- Holds the electrical plug inside the end of one drone arm, and lets that arm enter its own socket only.
- Datum: the arm's axis; x across, z up, depth measured in from the arm's open end.
- Arm: tube, 48.4 mm bore, 0.8 mm wall. A slot 4.1 mm wide runs in from the end on the underside; its round end is centred 14 mm deep.
- Plug: body 22 x 9 mm, centred, glued. Its 25.6 x 12.6 mm flange rests on this part's front face, 11 mm deep.
- Its own socket has a 4 mm pin at x = 13, z = 12, which reaches 25 mm into the arm. The three other sockets have theirs at (0, 12), (-9, 12) and (-15, -12). Those must be stopped.
- Someone who forces a wrong arm pushes with about 100 N.
- Damp, vibration. 50 a year.

The part has to place a plug and act as a gate for one pin. It is small, each arm needs its own version, and 50 a year pay for no tool. I print it in PA12 powder.

It is a disc of 48.2 mm, 6 mm thick, glued into the bore. A 3.9 mm lug on its rim drops into the slot's round end, which sets depth and angle before the glue cures. The lug stays 0.2 mm below the tube's outside, so the arm still slides into its socket.

The window is 22.2 x 9.2 mm. The plug's body passes, and its flange rests on the face.

A 5 mm hole at (13, 12) lets the right pin through with 0.5 mm of play all round. Any other pin meets solid nylon and stops the arm 25 - 11 = 14 mm short. The push spreads over about 700 mm² of glue, or 0.14 MPa.

The model, in CadQuery:

```python
"""Plug carrier C. The origin is on the arm's axis in the front face, 11 mm deep in the arm; y points out to the arm's open end, z up."""

import cadquery as cq

BOND = 0.2
DOWEL_D = 4
ARM_D = 50
ARM_WALL = 0.8
ARM_BORE = ARM_D - 2 * ARM_WALL
KEY_SLOT = 4.1
PLUG = (22, 20, 9)
CARRIER_T = 6
CODE_AT = ((0, 12), (-9, 12), (13, 12), (-15, -12))

k = 2

plug_opening = cq.Workplane("XY").box(PLUG[0] + BOND, 2 * CARRIER_T, PLUG[2] + BOND)

key = (
    cq.Workplane("XY", origin=(0, -CARRIER_T / 2, -(ARM_D / 2 - BOND)))
    .circle((KEY_SLOT - BOND) / 2)
    .extrude(ARM_D / 4 - BOND)
)

carrier = (
    cq.Workplane("XZ")
    .circle((ARM_BORE - BOND) / 2)
    .moveTo(*CODE_AT[k])
    .circle((DOWEL_D + 1) / 2)
    .extrude(CARRIER_T)
    .edges("%CIRCLE")
    .chamfer(0.6)
    .cut(plug_opening)
    .union(key)
)

result = carrier
```
